- Left half of a print head, split at x = 0 through the nozzle. Datum midway between its two rods; y rearward, z up. 1,500 a year.
- Rods: 8 mm, along x, y = ±41, z = 0. Ball bushes 15 across, centred on x = 0: front 24 long, rear 45.
- Hot end at y = −20: fins 22 across, z = −6 to 17.5; groove 12 across, z = 22.3 to 28.3; heater block at 230 °C, top z = −11, rear face y = −11.
- Filament junction on top: foot 28 x 18 x 3.5 from z = 32.
- Fans: 30 x 30 x 10 in front for the fins, 40 x 40 x 10 behind for the print.
- Cheeks: 6.4 thick, on both outer faces (x = ±18) behind y = 14. They cap the rear bush, the belt clamps and the rear fan; two M3 x 45 screws go through everything at y = 60, z = −6 and y = 19.5, z = 22.
- Probe: 8 x 50, y = 2.5, from z = −26.5.
- Belt: y = 24.5, lower run clamped at z = −6.4, 40 N.
- A 10 mm loom arrives from the left.
- Overhead: z = 75 ahead of y = −8.

Two bushes cross the joint, and if both fitted tightly, any error in their distance would hold the halves apart. So only the long rear bush is a dowel, in a seat reamed to 15 mm. The front one lies in a printed slot of 15.6 x 15.2 mm, which just stops the half from turning.

PETG stands the warmth. The shell prints on its outer face with its chambers open upward, and the seat is reamed from the joint face.

The front fan's air turns down into a room before the fins. A baffle fits round them with 0.4 mm to spare, so the air must pass between them, and it leaves through two side vents and up the wire shaft. A 1.6 mm floor keeps it off the heater block, which stays 5 mm below, except for some that slips down the 0.4 mm gap round the lowest fin, partly right above the block, and down the 3 mm wire slot, 4 mm behind it. The rear fan feeds a duct aimed at the nozzle's tip. The probe stands across the middle 8 mm of its 31 mm wide mouth, so the tip lies in the probe's lee and the air must come round both sides; whether that cools a print enough is still to be tried. The loom enters a slit eye at the top, with room for a tie that takes its pull.

The model, in FreeCAD:

```python
"""Left shell."""

import math
import FreeCAD as App
import Part
from FreeCAD import Vector

X, Y, Z = Vector(1, 0, 0), Vector(0, 1, 0), Vector(0, 0, 1)
ROD_PASS = 10  # where a rod runs free through a print
LEAD_IN = 0.5
BRIDGE_STEP = 0.2  # one printed layer
COLUMN_Y = 41
M3_PASS = 3.3
M3_SINK = 6.2
NUT_FLATS, NUT_THICK, LOCK_NUT_THICK = 5.5, 2.4, 4
TRAP_FLATS, TRAP_GRIP, TRAP_PLAY = 5.8, NUT_FLATS - 0.08, 0.3  # a slot narrows to a seat that pinches its nut
SET_SCREW = 6
MOTOR_WALL = 4
BUSH_D = 15
BUSH_LENGTH = 24
BUSH_SLIP = BUSH_D + 0.2
BUSH_REAMED = BUSH_LENGTH / 2  # a half seat's depth
BUSH_SLOT = BUSH_D + 0.6  # the length of a seat that only clocks its piece
BELT_PITCH = 2
PULLEY_TEETH = 20
PULLEY_R = PULLEY_TEETH * BELT_PITCH / (2 * math.pi)
PULLEY_HUB = 7
PULLEY_FACE = 7
PULLEY_FLANGE = 1
PULLEY_LIFT = MOTOR_WALL + 1
BELT_LIFT = PULLEY_LIFT + PULLEY_HUB + PULLEY_FLANGE + PULLEY_FACE / 2
LOOM_D = 10
EYE_SLIT = 0.65  # of a loom's diameter
FAN_THICK = 10
X_MOTOR_Y = 8
X_BELT_Y = X_MOTOR_Y + BELT_LIFT
SHELL_X, CHAMBER_X = 18, 15.5
HEAD_FRONT, HEAD_TOP, HEAD_BOTTOM, CHEEK_FRONT = -52, 53, -14, 14
HEAD_BACK, BACK_LEAN = (71, -5), 38
NOZZLE_Y, NOZZLE_Z = -20, -28
DUCT_Z = NOZZLE_Z + 2.5
CHAMBER_FRONT, CHAMBER_REAR, CHAMBER_FLOOR = -31.7, -4, -4.4
BAFFLE_FRONT, BAFFLE_REAR = -24, -20.5
VENTS_Y, VENT_WIDE = (-18, -8), 4
SINK_FAN, PART_FAN = 30, 40
SINK_FAN_Y, SINK_FAN_Z, HEXAGON_R = -39.5, 29, 15.5
PART_FAN_UP, PART_FAN_IN = 47.2, 11.8  # along the sloped back, and under it
PROBE_D, PROBE_LENGTH, PROBE_Y, PROBE_Z = 8, 50, 2.5, NOZZLE_Z + 1.5
EYE_Y, EYE_Z, EYE_TOP, EYE_TILT, TIE_SEAT = 22.5, 61.5, 70, 15, 4
CHEEK_TOP = 73.5  # up the sloped back
CHEEK_BOLT = (19.5, 22)
CLAMP_HALF, CLAMP_HIGH, CLAMP_FLOOR, CLAMP_OPEN = SHELL_X // 2, -2.5, 5.5, 3.5
CLAMP_FLANGE, CLAMP_BOLT_Y, CLAMP_END = 2.6, 52.5, 57.5
NOZZLE_LENGTH = 12
BREAK_LOW = 5
BREAK_NECK = 4
BREAK_COLLAR = 1
SINK_D = 22
SINK_LENGTH = 38
MOUNT_D, GROOVE_D, GROOVE_LOW, GROOVE_HIGH = 16, 12, 28.3, 34.3  # groove mount
BREAK_Z = NOZZLE_Z + NOZZLE_LENGTH
SINK_Z = BREAK_Z + BREAK_LOW + BREAK_NECK + BREAK_COLLAR
JUNCTION_Z = SINK_Z + SINK_LENGTH
JUNCTION_X = 14
JUNCTION_Y = 6.5
JUNCTION_FOOT = 3.5


def block(x0, x1, y0, y1, z0, z1):
    return Part.makeBox(x1 - x0, y1 - y0, z1 - z0, Vector(x0, y0, z0))


def boss(at, way, d, length):
    return Part.makeCylinder(d / 2, length, Vector(*at), way)


def taper(at, way, d0, d1, length):
    return Part.makeCone(d0 / 2, d1 / 2, length, Vector(*at), way)


def socket(at, way, d, depth):
    """A bore with a lead-in at its mouth."""
    return [boss(at, way, d, depth), taper(at, way, d + 2 * LEAD_IN, d, LEAD_IN)]


def loom_eye(place, d, length):
    """A way for a loom, slit toward its y: the loom is pressed in sideways with its plugs on."""
    tools = socket((0, 0, 0), Z, d + 0.4, length)
    tools.append(block(-EYE_SLIT * d / 2, EYE_SLIT * d / 2, 0, 12, 0, length))
    return [tool.transformed(place.toMatrix()) for tool in tools]


def prism(along, outline, start, end):
    """An outline extruded along "x" (points are y, z) or "y" (x, z)."""
    if along == "x":
        points, way = [Vector(start, a, b) for a, b in outline], X
    else:
        points, way = [Vector(a, start, b) for a, b in outline], Y
    return Part.Face(Part.makePolygon(points + points[:1])).extrude(way * (end - start))


def both(half):
    """A half outline and its mirror image across the first coordinate's zero."""
    return [*half, *[(-a, b) for a, b in reversed(half)]]


def nut_trap(at, way, slot, reach, thick):
    """A nut's seat at `at`, thick along way; the nut comes in from `slot` over `reach`."""
    across = way.cross(slot)
    half = [(TRAP_GRIP / 2, -TRAP_GRIP / 2 / math.sqrt(3)), (TRAP_GRIP / 2, 1.6), (TRAP_FLATS / 2, 3.2), (TRAP_FLATS / 2, reach)]
    outline = [*both(half), (0, -TRAP_GRIP / math.sqrt(3))]
    points = [at + across * a + slot * b for a, b in outline]
    return Part.Face(Part.makePolygon(points + points[:1])).extrude(way * thick)


def bridges(at, wide, high):
    """Two steps, a slot and then a square, by which the printer bridges a recess that a screw's hole leaves."""
    return [block(at.x, at.x + BRIDGE_STEP, at.y - wide / 2, at.y + wide / 2, at.z - high / 2, at.z + high / 2),
            block(at.x, at.x + 2 * BRIDGE_STEP, at.y - M3_PASS / 2, at.y + M3_PASS / 2, at.z - M3_PASS / 2, at.z + M3_PASS / 2)]


def on_back(up, under):
    """The y and z of a place that lies up the head's sloped back, and under it."""
    s, c = math.sin(math.radians(BACK_LEAN)), math.cos(math.radians(BACK_LEAN))
    return HEAD_BACK[0] - up * s - under * c, HEAD_BACK[1] + up * c - under * s


def cut_all(shape, tools):
    for tool in tools:
        shape = shape.cut(tool)
    return shape


HEAD_HEEL = [(64, HEAD_BOTTOM), (on_back(3, 0)[0], -8), on_back(3, 0)]
HEAD_EYE = App.Placement(Vector(0, EYE_Y, EYE_Z), App.Rotation(Y, EYE_TILT - 90))  # on the head; z points out along the loom
SHELL_BOLTS = [Vector(3.2 - SHELL_X, y, z) for y, z in ((-35, 45.5), (-46.5, 10.2))]
CHEEK_BOLTS = [Vector(-SHELL_X, y, z) for y, z in ((60, -6), CHEEK_BOLT)]
CLAMP_BOLT = Vector(-CLAMP_HALF, CLAMP_BOLT_Y, HEAD_BOTTOM)
PROBE_LOCK = Vector(-PROBE_D / 2 - SET_SCREW, PROBE_Y, 8)


def belt_ways(x0, x1):
    """The belt's upper run is threaded through; its lower run comes up from below, in the clamps."""
    return [block(x0, x1, X_BELT_Y - 4, X_BELT_Y + 4, PULLEY_R - 2, PULLEY_R + 3.4),
            block(x0, x1, X_BELT_Y - CLAMP_OPEN, X_BELT_Y + CLAMP_OPEN, HEAD_BOTTOM, 2 - PULLEY_R)]


def part_fan_pocket(x):
    half = PART_FAN / 2 + 0.15
    return prism("x", [on_back(PART_FAN_UP + a, PART_FAN_IN + b) for a, b in ((-half, 0.1), (half, 0.1), (half, -FAN_THICK - 0.1), (-half, -FAN_THICK - 0.1))], -x, x)


def bush_slot():
    r, shift = BUSH_SLIP / 2, (BUSH_SLOT - BUSH_SLIP) / 2
    y0, y1 = -COLUMN_Y - shift, -COLUMN_Y + shift
    wire = Part.Wire([
        Part.LineSegment(Vector(0, y0, -r), Vector(0, y1, -r)).toShape(),
        Part.Arc(Vector(0, y1, -r), Vector(0, y1 + r, 0), Vector(0, y1, r)).toShape(),
        Part.LineSegment(Vector(0, y1, r), Vector(0, y0, r)).toShape(),
        Part.Arc(Vector(0, y0, r), Vector(0, y0 - r, 0), Vector(0, y0, -r)).toShape(),
    ])
    return Part.Face(wire).extrude(X * -BUSH_REAMED)


side = [(HEAD_FRONT, -5), (HEAD_FRONT + 6, -10), (-38, -10), (-33, -6), (CHAMBER_REAR, -6), (CHAMBER_REAR, DUCT_Z), (11, DUCT_Z), (22, HEAD_BOTTOM),
        *HEAD_HEEL, on_back(CHEEK_TOP, 0), (CHEEK_FRONT, HEAD_TOP), (HEAD_FRONT, HEAD_TOP)]
duct = [on_back(PART_FAN_UP - 18, PART_FAN_IN), on_back(PART_FAN_UP + 18, PART_FAN_IN), (9.5, 30), (9.5, -13), (6, DUCT_Z + 8.5),
        (CHAMBER_REAR, DUCT_Z + 3.5), (CHAMBER_REAR, DUCT_Z), (1.5, DUCT_Z), (1.5, DUCT_Z + 1.2), (10, DUCT_Z + 2), (16.5, -16), (16.5, 11.5)]  # its mouth aims down at the nozzle's tip
fan_half, fan_front = SINK_FAN / 2 + 0.15, SINK_FAN_Y - FAN_THICK
ledge = SINK_Z + GROOVE_LOW + 0.05
plenum = [(SINK_FAN_Y, 10), (SINK_FAN_Y + 1, 10), (CHAMBER_FRONT, 4), (CHAMBER_FRONT + 3.5, ledge - 2), (CHAMBER_FRONT, ledge + 1.5),
          (CHAMBER_FRONT, SINK_FAN_Z + 5.5), (SINK_FAN_Y + 1.3, SINK_FAN_Z + 12), (SINK_FAN_Y, SINK_FAN_Z + 12)]
hexagon = [(HEXAGON_R * math.sin(math.radians(a)), SINK_FAN_Z + HEXAGON_R * math.cos(math.radians(a))) for a in range(0, 360, 60)]

shell = prism("x", side, -SHELL_X, 0)
# the loom's eye
shell = shell.fuse(prism("y", [(-SHELL_X, 44), (-SHELL_X, EYE_TOP - 13), (-5, EYE_TOP), (0, EYE_TOP), (0, 44)], CHEEK_FRONT, 2 * EYE_Y - CHEEK_FRONT)).removeSplitter()
shell = cut_all(shell, [
    *loom_eye(HEAD_EYE * App.Placement(Vector(0, 0, -3), App.Rotation()), LOOM_D, SHELL_X + 3),
    block(-12.4, 12.4, -6.4, 6.4, -4, TIE_SEAT).transformed(HEAD_EYE.toMatrix()),  # takes the loom's tie
    prism("y", [(-SHELL_X, HEAD_TOP - 3), (3 - SHELL_X, HEAD_TOP), (-SHELL_X, HEAD_TOP)], HEAD_FRONT, CHEEK_FRONT),
    prism("y", hexagon, HEAD_FRONT, HEAD_FRONT + 3),
    block(-fan_half, fan_half, fan_front - 0.1, SINK_FAN_Y + 0.1, SINK_FAN_Z - fan_half, SINK_FAN_Z + fan_half),
    block(-SHELL_X, SHELL_X, fan_front + 2, SINK_FAN_Y - 2.5, SINK_FAN_Z - 11, SINK_FAN_Z + 13),  # window beside the fan
    prism("x", plenum, -13.8, 13.8),  # turns the air down into the room before the fins
    # between these rooms its only way is through all ten fins; a floor keeps it off the heater block
    block(-CHAMBER_X, CHAMBER_X, CHAMBER_FRONT, BAFFLE_FRONT, CHAMBER_FLOOR, ledge - 2),
    block(-CHAMBER_X, CHAMBER_X, BAFFLE_REAR, CHAMBER_REAR, CHAMBER_FLOOR, ledge - 2),
    boss((0, NOZZLE_Y, SINK_Z), Z, SINK_D + 0.8, ledge - 2 - SINK_Z),
    block(-10, 10, CHAMBER_REAR - 3, CHAMBER_REAR, SINK_Z, CHAMBER_FLOOR),  # way for the heater's and the thermistor's wires
    block(-MOUNT_D / 2 - 0.2, MOUNT_D / 2 + 0.2, CHAMBER_FRONT, CHAMBER_REAR, 0, ledge),
    block(-CHAMBER_X, CHAMBER_X, CHAMBER_FRONT + 1.8, CHAMBER_REAR, SINK_Z + GROOVE_HIGH - 0.05, JUNCTION_Z + JUNCTION_FOOT + 0.05),
    boss((0, NOZZLE_Y, SINK_Z), Z, GROOVE_D + 0.1, SINK_LENGTH),  # groove mount, 12 x 6
    block(-JUNCTION_X - 0.1, JUNCTION_X + 0.1, NOZZLE_Y - JUNCTION_Y - 0.1, NOZZLE_Y + JUNCTION_Y + 0.1, JUNCTION_Z, HEAD_TOP),
    block(-11, 11, CHAMBER_REAR - 6.5, CHAMBER_REAR, 0, HEAD_TOP),  # wire shaft
    *[block(-SHELL_X, -CHAMBER_X, y - VENT_WIDE / 2, y + VENT_WIDE / 2, 4, SINK_FAN_Z + 3) for y in VENTS_Y],
    prism("x", duct, -CHAMBER_X, CHAMBER_X),
])
shell = shell.fuse(boss((0, *CHEEK_BOLT), -X, 6.6, SHELL_X)).removeSplitter()

back = Vector(0, *on_back(PART_FAN_UP, -1))
shell = cut_all(shell, [
    part_fan_pocket(SHELL_X),
    boss(back, Vector(0, *on_back(PART_FAN_UP, 0)) - back, 34, 3),  # the part fan's inlet
    boss((0, PROBE_Y, PROBE_Z), Z, PROBE_D + 0.1, PROBE_LENGTH + 2),
    boss((0, PROBE_Y, PROBE_Z), Z, 4.5, HEAD_TOP - PROBE_Z),
    bush_slot(),  # a slot, which takes up the scatter in the two seats' distance
    taper((0, -COLUMN_Y, 0), -X, BUSH_SLIP + 2 * LEAD_IN, BUSH_SLIP - 2 * LEAD_IN, 2 * LEAD_IN),
    taper((-BUSH_REAMED, -COLUMN_Y, 0), -X, BUSH_D, ROD_PASS, (BUSH_D - ROD_PASS) / 2 / math.tan(math.radians(59))),
    boss((-SHELL_X, -COLUMN_Y, 0), X, ROD_PASS, 2 * SHELL_X),
    *socket((0, COLUMN_Y, 0), -X, BUSH_D, SHELL_X),  # reamed H7
    block(-SHELL_X, SHELL_X, X_BELT_Y - CLAMP_FLOOR - 0.1, X_BELT_Y + CLAMP_OPEN + 0.1, DUCT_Z, CLAMP_HIGH + 0.1),  # the belt clamps' pocket, open below
    block(-SHELL_X, SHELL_X, X_BELT_Y, CLAMP_END + 0.2, DUCT_Z, HEAD_BOTTOM + CLAMP_FLANGE),
    *belt_ways(-SHELL_X, SHELL_X),
])

# screw holes, head recesses and nut traps
for at in SHELL_BOLTS:
    shell = cut_all(shell, [
        boss(at, X, M3_PASS, SHELL_X),
        boss(at, -X, M3_SINK, 4),
        *bridges(at, math.sqrt(M3_SINK ** 2 - M3_PASS ** 2), M3_PASS),
    ])
shell = cut_all(shell, [boss(at, X, M3_PASS, 2 * SHELL_X) for at in CHEEK_BOLTS])
shell = cut_all(shell, [
    boss(CLAMP_BOLT, Z, M3_PASS, 10 + 1),
    nut_trap(CLAMP_BOLT + Z * 5.4, Z, -X, CLAMP_HALF + 1, LOCK_NUT_THICK + TRAP_PLAY),
    boss(PROBE_LOCK - X * 9, X, M3_PASS, 9 + SET_SCREW + 1),
    nut_trap(PROBE_LOCK + X * 2, X, -Y, 8, NUT_THICK + TRAP_PLAY),
    *bridges(PROBE_LOCK + X * (2 + NUT_THICK + TRAP_PLAY), M3_PASS, TRAP_GRIP),
])

result = shell.removeSplitter()
Part.show(result)
```
